- Use: a stack of these forms the fixed inner iron of a drag-cup speed generator. It closes the magnetic path of four poles outside the cup.
- Neighbour inside: an aluminium spigot of 11.08 mm with a shoulder 13.5 mm across. The stack must stay on it for life, with no room for screws.
- Neighbour outside: a thin aluminium cup, 17.5 mm inside, which turns at up to 3,600 rpm and must never touch.
- Stack height: 7 mm.
- Field: 400 Hz. Any unevenness round the circle shows up as a false signal at standstill.
- Annual quantity: 42,000 sheets.

A false signal at standstill comes from an uneven air gap, so the sheet is a plain ring without notches, screw holes or interlocks.

It is 17 mm across, which leaves 0.25 mm to the cup: little air for the field to cross, yet free running. The 11 mm bore is 0.08 mm smaller than the spigot, and this press fit alone holds the stack. Three millimetres of iron remain between bore and rim.

The material is coated M400-50A electrical steel, 0.5 mm thick, because 400 Hz would drive strong eddy currents in a solid sleeve. A compound die punches the bore and blanks the outside in one stroke. The two circles then run true to each other, which two stations of a progressive die would not ensure as well.

The part in OpenSCAD (millimetres):

```openscad
// Core lamination.

$fn = 96;

SHEET = 0.5;
TACHO_BORE = 19;
CUP_GAP = 0.25;
CUP_WALL = 0.5;
CUP_D = TACHO_BORE - 2 * CUP_GAP;
CORE_D = CUP_D - 2 * (CUP_WALL + CUP_GAP);
CORE_BORE = 11;

linear_extrude(SHEET)
    difference() {
        circle(d = CORE_D);
        circle(d = CORE_BORE);
    }
```
